- Places the motor and gears of a toy's left wheel, and keeps blown dust off them.
- Datum: wheel axle. Positions are (forward, up); "out" is the distance from the toy's middle.
- Axle: 1.5 mm, turning at 272 rpm; 22 mN m when stalled.
- Steel pins, 1 x 10 mm, 7.9 to 17.9 out: (-2.92, 6.25), (-9.40, 8.61), (-5.15, 14.05), (8.04, 6.28). Their gears start 10.8, 12.4, 14.0 and 10.9 out and are up to 11 mm across.
- Motor: 7 x 14 mm at (1.62, 15.37), 1.6 to 15.6 out, put in from the side of the toy's middle.
- A cover closes the case 17.4 out, bears the axle beside the wheel and must line up with the pins.
- Chassis: floor 5.6 below the axle; sill across the case's open front, 9.8 to 10.9 forward, its top 1.0 below; upright screw boss 8.2 forward and 5.3 out, its top 1.5 below.
- A sliding bar enters low at the front, 1.0 below to 1.4 above the axle; its fork, 12.6 to 15.4 out, rises to 8.5 above. A fixed plate, the retainer, lies over the bar, 1.6 to 2.8 above the axle; beside the case its rear edge is 14.3 to 15.6 forward.
- 100,000 a year.

Gear centres matter most, so one moulding holds every shaft. It is an ABS tray with a 1.1 mm floor, drawn along the pins, so all bores come from parallel cores.

The pins press into 0.99 mm blind bores, whose ends set their depth. Bosses rise to 0.15 mm below each gear. The axle runs in a plain 1.6 mm bore; at this speed its surface moves at only 21 mm/s, so grease should do, subject to a wear test.

The motor sits in a sleeve with six crush ribs, 0.2 mm tight across, which take up the can's tolerance. Two 1.4 mm dowels, nearly 25 mm apart, line up the cover, and two bosses take its screws.

The walls go round the gears but leave the underside open for the bar, since the chassis floor lies just below. The front wall ends 3.1 above the axle, to clear the retainer. Below it the tray's floor runs on alone, forward to 15.0 and down to the axle's height, 0.2 mm beside the bar. Cut away there, it would leave a hole 1.7 mm high and 2 to 3 mm long above the bar; carried forward, it leaves only chinks of about 0.6 mm or less between the tray and the retainer. The cover's low front is cut away for the bar too, with a gap of about 1 mm beside the retainer. Its designer is asked for a web on its inner face, 1 mm thick, forward to 13.7 and down to 1.6 above the axle, which narrows that gap to about 0.5 mm. A lug rests on the chassis boss. Its screw slot opens along the mould's pull, which saves a slide.

The part in CadQuery (millimetres):

```python
"""Left gear case. x is forward and y up from the wheel axle, and z = 0 is the toy's middle.
The right case is drawn first, with z outward, and then mirrored, so the left one's distances out lie along negative z."""

import cadquery as cq
from math import cos, radians, sin, tan

DRAFT, FINE_DRAFT = 1.0, 0.55
AXLE_Y = -27.5
AXLE_D = 1.5
TYRE_D = 18.0
AXLE_Z = TYRE_D / 2
MODULE = 0.3
PINION_TEETH = 12
WHEEL_TEETH = 34
STAGE, CRANK_REACH = MODULE * (PINION_TEETH + WHEEL_TEETH) / 2, MODULE * WHEEL_TEETH
TRAIN_ANGLES, CRANK_ANGLE = (115, 160, 52, 11), 38  # from each shaft to the next, from the axle up to the motor; the third wheel's tips clear the first pinion's by 0.6
GEAR_STEP = 1.6
GEAR_X = 10.8
PIN_X = 7.9
END_PLAY = 0.15
CASE_BORE = 0.99
PIN_BOSS_D = 2.9
CRUSH = 0.2
CASE_X, CASE_WALL, COVER_X, COVER_T = 9.3, 1.1, 17.4, 1.0
CASE_OUTLINE = [(-6.7, -5.6, 0), (-6.7, 0.4, 0), (-8.3, 1.8, 0), (-16.2, 1.8, 6), (-16.2, 16.8, 4), (-7.5, 21.1, 8), (4.7, 20.4, 5), (15, 13.6, 5), (15, 0, 0),
                (11, 0, 0), (11, -5.6, 0)]  # forward and up from the axle, corner radius
FRONT_WALL_END = 3.1  # clears the retainer; below it only the tray's floor runs on, and keeps dust out above the bar
CASE_SCREWS, CASE_DOWELS, DOWEL_D = [(10.6, 14), (-13.3, 15.3)], [(7.3, 16.5), (-13.2, 2.8)], 1.4
CASE_FOOT = (5.3, -19.3)
FOOT_Z = 7.5
FOOT_T = 1.2
FOOT_W = 4.2
MOTOR_D = 7.0
SLEEVE_WALL = 1.1
PILOT_D = 1.35
CLEAR_D = 1.9
BOSS_D = 3.6
PILOT_DEPTH = 4.5


def polar(r, angle, about=(0, 0)):
    return about[0] + r * cos(radians(angle)), about[1] + r * sin(radians(angle))


SHAFTS = [(0, 0)]
for angle in TRAIN_ANGLES:
    SHAFTS.append(polar(STAGE, angle, SHAFTS[-1]))
CRANK = polar(CRANK_REACH, CRANK_ANGLE)
GEAR_LEVELS = [GEAR_X + k * GEAR_STEP for k in range(3)]


def turned(place, profile):
    """A round solid about the upright axis at place, from a profile of (radius, height)."""
    return cq.Workplane("XZ", origin=(*place, 0)).polyline(profile).close().revolve(360, (0, 0, 0), (0, 1, 0))


def boss(place, d, z0, z1, taper=DRAFT):
    """A round boss of diameter d at z1, which widens by its draft toward z0."""
    root = d / 2 + abs(z1 - z0) * tan(radians(taper))
    return turned(place, [(0, z0), (root, z0), (d / 2, z1), (0, z1)])


def bore(place, d, mouth, end, lead=0.2):
    """A straight hole from the height mouth to the height end, with a lead-in."""
    way = 1 if end > mouth else -1
    return turned(place, [(0, mouth), (d / 2 + lead, mouth), (d / 2, mouth + way * lead), (d / 2, end), (0, end)])


def pilot(place, mouth):
    """A cored hole for a self-tapping screw, with a lead-in and 0.6 degrees of draft."""
    taper = PILOT_DEPTH / 2 * tan(radians(0.6))
    end = mouth - PILOT_DEPTH
    core = turned(place, [(0, mouth), (PILOT_D / 2 + taper, mouth), (PILOT_D / 2 - taper, end), (0, end)])
    return core.union(turned(place, [(0, mouth), (PILOT_D / 2 + 0.2, mouth), (PILOT_D / 2, mouth - 0.2), (0, mouth - 0.2)]))


def motor_seat(place, d, z0, z1, top):
    """A straight band from z0 to z1 whose six crush ribs grip a motor's can, and a drafted guide above it."""
    plane = cq.Workplane("XY", origin=(*place, z0))
    ribs = plane.polarArray((d - CRUSH) / 2 + 0.4, 0, 360, 6).circle(0.4).extrude(z1 - z0)
    band = cq.Workplane("XY", origin=(*place, z0)).circle(d / 2 + 0.05).extrude(z1 - z0).cut(ribs)
    mouth = d / 2 + 0.06 + (top - z1) * tan(radians(DRAFT))
    return band.union(turned(place, [(0, z1), (d / 2 + 0.06, z1), (mouth, top), (0, top)]))


def rounded_outline(corners, z=0.0, inset=0.0):
    """A wire through clockwise corners (x, y, radius), at height z, with all its sides moved in by inset."""
    points = [cq.Vector(x, y, 0) for x, y, _ in corners]
    inward = [(b - a).normalized().cross(cq.Vector(0, 0, 1)) for a, b in zip(points, points[1:] + points[:1])]
    outline = cq.Workplane("XY", origin=(0, 0, z))
    for i, (point, corner) in enumerate(zip(points, corners)):
        radius = corner[2]
        before, after = inward[i - 1], inward[i]
        mitre = (before + after) * (1 / (1 + before.dot(after)))
        if radius:
            centre = point + mitre * radius
            start, middle, end = [(centre - n * (radius - inset)).toTuple()[:2] for n in (before, mitre.normalized(), after)]
            outline = outline.lineTo(*start).threePointArc(middle, end)
        else:
            x, y = (point + mitre * inset).toTuple()[:2]
            outline = outline.lineTo(x, y) if i else outline.moveTo(x, y)
    return outline.close().val()


def peg(place, z, d, length, lead):
    return cq.Workplane("XY", origin=(*place, z)).circle(d / 2).extrude(length).faces(">Z").edges().chamfer(lead)


def foot(screw, root):
    """A lug that lies on a chassis boss. Its screw slot opens along the pull, so the mould needs no slide."""
    x, y = screw
    way = 1 if x > root else -1
    length = x + way * 1.7 - root
    width, thickness = FOOT_W + 0.1, FOOT_T + 0.04
    narrowing = 2 * abs(length) * tan(radians(0.5))
    lug = (
        cq.Workplane("XY", origin=(y - AXLE_Y, FOOT_Z + FOOT_T / 2 - AXLE_Z, root))
        .rect(width, thickness)
        .workplane(offset=length)
        .rect(width - narrowing, thickness - narrowing)
        .loft(ruled=True)
    )
    slot = (
        cq.Workplane("XZ", origin=(y - AXLE_Y, FOOT_Z - AXLE_Z - 0.5, x))
        .circle(CLEAR_D / 2)
        .extrude(-FOOT_T - 1)
    )
    opening = (
        cq.Workplane("XZ", origin=(y - AXLE_Y, FOOT_Z - AXLE_Z - 0.5, x))
        .polyline([(-CLEAR_D / 2, 0), (CLEAR_D / 2, 0), (CLEAR_D / 2 + 0.1, way * 3), (-CLEAR_D / 2 - 0.1, way * 3)])
        .close()
        .extrude(-FOOT_T - 1)
    )
    return lug.cut(slot.union(opening))


def make_right_gear_case():
    """A tray with the motor's sleeve, the pins' bosses and two dowels for the cover. The chassis's floor and sill shut it below. The sliding bar and the retainer
    over it fill most of the slit in front, and the tray's floor runs forward beside the bar to shut the hole above it."""
    floor, slope = CASE_X + CASE_WALL, tan(radians(0.6))
    gears, motor = SHAFTS[1:4], SHAFTS[4]
    open_below = [(CASE_OUTLINE[0][0], -9, 0), *CASE_OUTLINE[1:8], (CASE_OUTLINE[8][0], -9, 0)]
    pocket = cq.Solid.makeLoft([rounded_outline(open_below, floor, CASE_WALL + (COVER_X - floor) * slope),
                                rounded_outline(open_below, COVER_X, CASE_WALL)], True)
    tray = cq.Solid.makeLoft([rounded_outline(CASE_OUTLINE, CASE_X),
                              rounded_outline(CASE_OUTLINE, COVER_X, (COVER_X - CASE_X) * slope)], True)
    part = cq.Workplane(obj=tray).cut(cq.Workplane(obj=pocket))
    # the slit under the front wall, for the bar and the retainer; it stops at the tray's floor
    height = COVER_X - CASE_X
    slit = (
        cq.Workplane("XY", origin=(CASE_OUTLINE[8][0], FRONT_WALL_END - 3, floor))
        .rect(4, 6)
        .workplane(offset=height)
        .rect(4 + 2 * height * slope, 6 + 2 * height * slope)
        .loft(ruled=True)
    )
    part = part.cut(slit)
    for at in CASE_SCREWS:
        part = part.union(boss(at, BOSS_D, floor, COVER_X, FINE_DRAFT))
    for at in CASE_DOWELS:
        part = part.union(boss(at, DOWEL_D + 0.8, CASE_X, COVER_X, FINE_DRAFT))
        part = part.union(peg(at, COVER_X, DOWEL_D, COVER_T + 0.9, 0.4))
    part = part.union(boss(motor, MOTOR_D + 2 * SLEEVE_WALL, floor, floor + 1.8))
    part = part.union(boss(motor, MOTOR_D + 2 * SLEEVE_WALL + 0.1, CASE_X, CASE_X - 2))
    for shaft, level in zip([*gears, CRANK, SHAFTS[0]], [*GEAR_LEVELS, GEAR_X + 0.1, GEAR_X + 0.1]):
        part = part.union(boss(shaft, PIN_BOSS_D if shaft != SHAFTS[0] else BOSS_D, floor, level - END_PLAY))
        if shaft != SHAFTS[0]:
            part = part.union(boss(shaft, PIN_BOSS_D, CASE_X, CASE_X - 2))
            part = part.cut(bore(shaft, CASE_BORE, level - END_PLAY, PIN_X, 0.15))
    part = part.cut(bore(SHAFTS[0], AXLE_D + 0.1, GEAR_X, CASE_X, 0.15))
    part = part.cut(motor_seat(motor, MOTOR_D, CASE_X - 2, CASE_X + 2.5, COVER_X))
    part = part.cut(bore(motor, MOTOR_D - CRUSH - 0.1, CASE_X - 2, CASE_X - 1.5, 0.35))
    for at in CASE_SCREWS:
        part = part.cut(pilot(at, COVER_X))
    return part.union(foot(CASE_FOOT, CASE_X))


result = make_right_gear_case().mirror("XY")
```
